Design the screw, 1,500 a year, that moves a carriage 10 mm a turn, right hand, at up to 4,200 rpm and 694 N, driven with 1.3 N m; its nut runs on 3.175 mm balls on a 16 mm circle. From the shoulder at the motor end, 24 mm is taken by two bearings and two collars of 12 mm bore, then comes an M12 x 1 lock nut 8 mm thick, then a clamp coupling of 10 mm bore, with the end at 50 mm; the other way, a 10 x 30 x 9 mm bearing starts at 440 mm and is kept by a 10 mm circlip. The shop can neither grind nor roll threads.

Without a thread grinder, I avoid any quench after the grooves are cut. I buy 15 mm shaft that is already ground, and hardened well below the 1.1 mm deep grooves, turn the ends, and turn the grooves in the hard steel. They run out past both shoulders, which gives the tool a free exit; their root radius of 6.4 mm still clears the 6 mm journal. There are two starts, 5 mm apart.

The root is about 12.8 mm across. Over some 456 mm between bearings, pinned at both ends, that whirls at about 7,400 rpm, so 4,200 is safe. The 10 mm input end sees 16 × 1,300 / (π × 10³) = 6.6 MPa in torsion.

Journals are ground between centres left in both ends. Undercuts 1.5 mm wide let the wheel reach the shoulders, and a 10.5 mm neck separates journal from thread. The circlip groove is 9.6 mm across and starts 9 mm from its shoulder.

The part in build123d (millimetres):

```python
"""Ball screw."""

import math
from build123d import *

LEAD_IN = 0.5
RAIL_L = 440
CONFORM = 0.52  # radius of a Gothic arch's flanks, in ball diameters
SCREW_D, LEAD, STARTS = 15, 10, 2
NUT_BALL = 3.175
BALL_CIRCLE = 16
INPUT_D, INPUT_Y = 10, -50  # plain h7 end for a clamp coupling
JOURNAL_D = 12
THREAD_Y = -33
NECK_Y = -23.5
NECK_D = 10.5
NECK_W = 2
TAIL_D, TAIL_L, UNDERCUT_W, UNDERCUT, CENTRE_D = 10, 12, 1.5, 0.25, 3
CLIP_D, CLIP_W = 9.6, 1.1  # DIN 471 groove
FREE_W = 9


def flank(ball, play=0):
    """A flank's radius, and how far its centre lies past the ball's, both ways."""
    return CONFORM * ball + play, (CONFORM - 0.5) * ball / 2**0.5


def arches(ball, play=0):
    """Two facing Gothic arches, whose four flanks touch the ball at 45 degrees."""
    radius, shift = flank(ball, play)
    with BuildSketch() as section:
        Circle(ball)
        for centre in GridLocations(2 * shift, 2 * shift, 2, 2).locations:
            with Locations(centre):
                Circle(radius, mode=Mode.INTERSECT)
    return section.sketch


def groove_turn(play=0):
    """One turn of the ball groove about z, starting on +x."""
    with BuildPart() as turn:
        with BuildLine():
            helix = Helix(LEAD, LEAD, BALL_CIRCLE / 2)
        with BuildSketch(Plane(helix @ 0, x_dir=(1, 0, 0), z_dir=helix % 0)):
            add(arches(NUT_BALL, play))
        sweep(is_frenet=True)
    return turn.part


def screw_profile():
    """(radius, z) from the input end to the tail, with a centre hole at each end."""
    a, j, n, s, t, end, clip = INPUT_D / 2, JOURNAL_D / 2, NECK_D / 2, SCREW_D / 2, TAIL_D / 2, RAIL_L + TAIL_L, RAIL_L + FREE_W
    centre = CENTRE_D / 2 / math.tan(math.radians(30))
    return [(0, INPUT_Y + centre), (CENTRE_D / 2, INPUT_Y), (a - 0.5, INPUT_Y), (a, INPUT_Y + 0.5), (a, THREAD_Y), (j, THREAD_Y + j - a),
            (j, NECK_Y), (n, NECK_Y), (n, NECK_Y + NECK_W), (j - LEAD_IN, NECK_Y + NECK_W), (j, NECK_Y + NECK_W + LEAD_IN),
            (j, -UNDERCUT_W), (j - UNDERCUT, -UNDERCUT_W), (j - UNDERCUT, 0), (s, 0), (s, RAIL_L), (t - UNDERCUT, RAIL_L), (t - UNDERCUT, RAIL_L + UNDERCUT_W), (t, RAIL_L + UNDERCUT_W),
            (t, clip), (CLIP_D / 2, clip), (CLIP_D / 2, clip + CLIP_W), (t, clip + CLIP_W), (t, end - 0.5), (t - 0.5, end), (CENTRE_D / 2, end), (0, end - centre)]


with BuildPart() as screw:
    with BuildSketch(Plane.XZ):
        Polygon(*screw_profile(), align=None)
    revolve(axis=Axis.Z)
    with Locations(*[(0, 0, i * LEAD / STARTS) for i in range(-STARTS - 1, RAIL_L * STARTS // LEAD + 1)]):
        add(groove_turn(), mode=Mode.SUBTRACT)

result = screw.part
```
